On the vertical axis, the carriage runs behind a fixed front cover and the tool slide runs before it. A pair of these spacers connects the two through the slots beside the cover, 80 a year in all.

Datum is the carriage's front face, at the middle of the joint's height. The slide's rear face is 48 mm in front. On each side the slot runs from 27.5 to 39 mm off the axis centreline, and the connection is centred at 33 mm. M4 screws enter from the slide and thread into the carriage, 17.5 mm above and below datum. The carriage offers a face 9 mm wide there. Height is free up to 74 mm, centred on datum; below that stand the heads of the carriage's rail-block screws.

The axis pushes with up to 300 N, acting 82 mm in front of the carriage. The pair shares it. Resin drips are possible.

Stiffness against nodding matters most, so the leg is tall in the direction of travel and thin across the slot. It is a 6061 block 55 mm high, 8 mm thick and 48 mm long, milled from plate and anodised all over.

At 33 mm off centre, 8 mm of thickness leaves 1.5 mm to the cover and 2 mm to the housing. The two legs share 300 x 82 = 24.6 N m. Each bears 12.3 N m on its 8 x 55 mm section, less the screw holes, which gives a little over 3 MPa.

Two 4.5 mm holes run the whole length. Long screws clamp slide, leg and carriage together, so the leg needs no threads of its own. The holes are deep for their diameter and are drilled from both ends in a jig, so that drift is halved.

The part in OpenSCAD (millimetres):

```openscad
// Z leg. Reaches through the slot beside the Z cover.
//
// z = 0 lies on the carriage's front face; z points forward to the slide, and x points up.
// y = 0 is the leg's own middle, 33 mm off the axis centreline.

$fn = 96;
eps = 0.01;

CLEAR_4 = 4.5;
PLATE = 8;

LEG_LONG = 55;
LEG_DEEP = 48;
LEG_SCREW = 17.5;

difference() {
    translate([-LEG_LONG / 2, -PLATE / 2, 0])
        cube([LEG_LONG, PLATE, LEG_DEEP]);

    for (x = [-LEG_SCREW, LEG_SCREW])
        translate([x, 0, -eps])
            cylinder(d = CLEAR_4, h = LEG_DEEP + 2 * eps);
}
```
